Design the front end wall of a high-voltage supply's case. Positions are (x, z) in mm seen from outside, from the case's centreline and the underside of its 1.5 mm floor.

The wall stands on the floor, is welded to it, and reaches the cover's underside at 110.8. The cover's inner sides are at x ±98.8. Floor pegs, 3.2 in diameter, stand at x ±70, 7.5 behind the wall's outer face. Two M3 cover screws come down at x ±58.5, 6 behind that face.

A 92 mm fan sits inside at (-47.5, 50.5), with its screws on an 82.5 square, 7 mm heads and an 88 mm bore. It needs 1,900 mm² of outlet, clear of its 37 mm hub, that stops a 12 mm finger.

Two 4 mm leads at 17.4 kV to earth leave at (49.5, 80) and (49.5, 30). Keep metal 10 mm from their surface. Each passes an insulating plate held by M3 screws on a 22 square. Add an M3 earth point at the lower right. We build 2,000 a year, and a stray 40 kHz field heats steel.

This wall is a shallow pan in 1.2 mm aluminium 5052, punched on a turret and bent on four sides. Aluminium stays cool in the stray field. The 13 mm lips stiffen the face; the lower one is welded down over the pegs, and the upper one carries the cover's threads. The lips stop short of each other at the corners, so the bends do not collide. At 196.6 mm wide, the pan leaves 0.5 mm to the cover on each side.

The fan outlet is 52 square holes of 7 mm at 10 mm pitch, all within the fan's bore. They give 2,548 mm², about 2,000 mm² of it clear of the hub, leave 3 mm webs, and measure 9.9 mm across the corners, so a finger is stopped. The fan's screw holes are countersunk.

A 25 mm opening for each lead keeps the panel's edge 10.5 mm from the lead's surface.

The M3 cover and earth threads sit in collars 1.1 mm high, for 2.3 mm of thread. The top collars start 1.5 mm beyond the bend.

The part in CadQuery (millimetres):

```python
"""Output panel."""

import cadquery as cq

WIDTH = 200
HEIGHT = 112
SHEET, BEND_R = 1.2, 1.2
BASE_T = 1.5  # the case's floor, on which the wall stands
CORNER = BEND_R + SHEET
SEAM = 0.5
LIP = 13  # from the outer face; the lower lip is spot-welded to the floor
PANEL_W, PANEL_H = WIDTH - 2 * (SHEET + SEAM), HEIGHT - SHEET - BASE_T
PANEL_Z = BASE_T + PANEL_H / 2
PEG_INSET = 7.5
PEG_SPOTS = (-70, 70)
M3 = 3
M3_CLEAR = 3.4
COLLAR_H = 1.1
CSK_DEPTH = 0.8
FAN_HEAD = 7
TOP_X, TOP_Y = 58.5, 6
FAN_X, FAN_Z = -47.5, 50.5
FAN_P = 82.5
FAN_SCREWS = [(FAN_X + i * FAN_P / 2, FAN_Z + k * FAN_P / 2) for i in (-1, 1) for k in (-1, 1)]
GRILLE_HOLE, GRILLE_PITCH, GRILLE_ROWS = 7, 10, (4, 6, 8, 8, 8, 8, 6, 4)
GRILLE = [(FAN_X + (i - (n - 1) / 2) * GRILLE_PITCH, FAN_Z + (row - 3.5) * GRILLE_PITCH)
          for row, n in enumerate(GRILLE_ROWS) for i in range(n)]
PORT_X, PLUS_Z, MINUS_Z, PORT_D = 49.5, 80, 30, 25
PORTS = [(PORT_X, PLUS_Z), (PORT_X, MINUS_Z)]
PLATE_P = 22
PLATE_SCREWS = [(x + i * PLATE_P / 2, z + k * PLATE_P / 2) for x, z in PORTS for i in (-1, 1) for k in (-1, 1)]
EARTH_SCREW = (89, 9.5)


def channel(plane, width, depth, t=SHEET, r=BEND_R):
    """Section of a bent U: its back on the x axis, its legs toward +y."""
    x, bend = width / 2, r + t
    return (
        cq.Workplane(plane)
        .moveTo(-x, depth)
        .lineTo(-x, bend)
        .tangentArcPoint((bend, -bend))
        .lineTo(x - bend, 0)
        .tangentArcPoint((bend, bend))
        .lineTo(x, depth)
        .lineTo(x - t, depth)
        .lineTo(x - t, bend)
        .tangentArcPoint((-r, -r))
        .lineTo(-x + bend, t)
        .tangentArcPoint((-r, r))
        .lineTo(-x + t, depth)
        .close()
    )


def end_panel(top_x):
    """A shallow pan: its face on y = 0, four lips toward +y."""
    centre = (0, 0, PANEL_Z)
    upright = cq.Plane(origin=centre, xDir=(1, 0, 0), normal=(0, 0, 1))
    across = cq.Plane(origin=centre, xDir=(0, 0, -1), normal=(1, 0, 0))
    pan = channel(upright, PANEL_W, LIP).extrude(PANEL_H / 2 - CORNER, both=True)
    pan = pan.union(channel(across, PANEL_H, LIP).extrude(PANEL_W / 2 - CORNER, both=True))

    top_screws = [(x, TOP_Y) for x in (-top_x, top_x)]
    collars = (
        cq.Workplane("XY", origin=(0, 0, HEIGHT - 2 * SHEET))
        .pushPoints(top_screws)
        .circle((M3 + SHEET) / 2)
        .extrude(-COLLAR_H)
    )
    return (
        pan.union(collars)
        .copyWorkplane(cq.Workplane("XY", origin=(0, 0, HEIGHT - SHEET)))
        .pushPoints(top_screws)
        .hole(M3, SHEET + COLLAR_H)
        .copyWorkplane(cq.Workplane("XY", origin=(0, 0, BASE_T + SHEET)))
        .pushPoints([(x, PEG_INSET) for x in PEG_SPOTS])
        .hole(M3_CLEAR, SHEET)
    )


earth_collar = (
    cq.Workplane("XZ", origin=(0, SHEET, 0))
    .pushPoints([EARTH_SCREW])
    .circle((M3 + SHEET) / 2)
    .extrude(-COLLAR_H)
)

panel = (
    end_panel(TOP_X)
    .union(earth_collar)
    .copyWorkplane(cq.Workplane("XZ"))
    .pushPoints(GRILLE)
    .rect(GRILLE_HOLE, GRILLE_HOLE)
    .cutBlind(-SHEET)
    .copyWorkplane(cq.Workplane("XZ"))
    .pushPoints(PORTS)
    .hole(PORT_D, SHEET)
    .copyWorkplane(cq.Workplane("XZ"))
    .pushPoints(PLATE_SCREWS)
    .hole(M3_CLEAR, SHEET)
    .copyWorkplane(cq.Workplane("XZ"))
    .pushPoints(FAN_SCREWS)
    .cskHole(FAN_HEAD - 2 * CSK_DEPTH, FAN_HEAD, 90, SHEET)
    .copyWorkplane(cq.Workplane("XZ"))
    .pushPoints([EARTH_SCREW])
    .hole(M3, SHEET + COLLAR_H)
)

result = panel
```
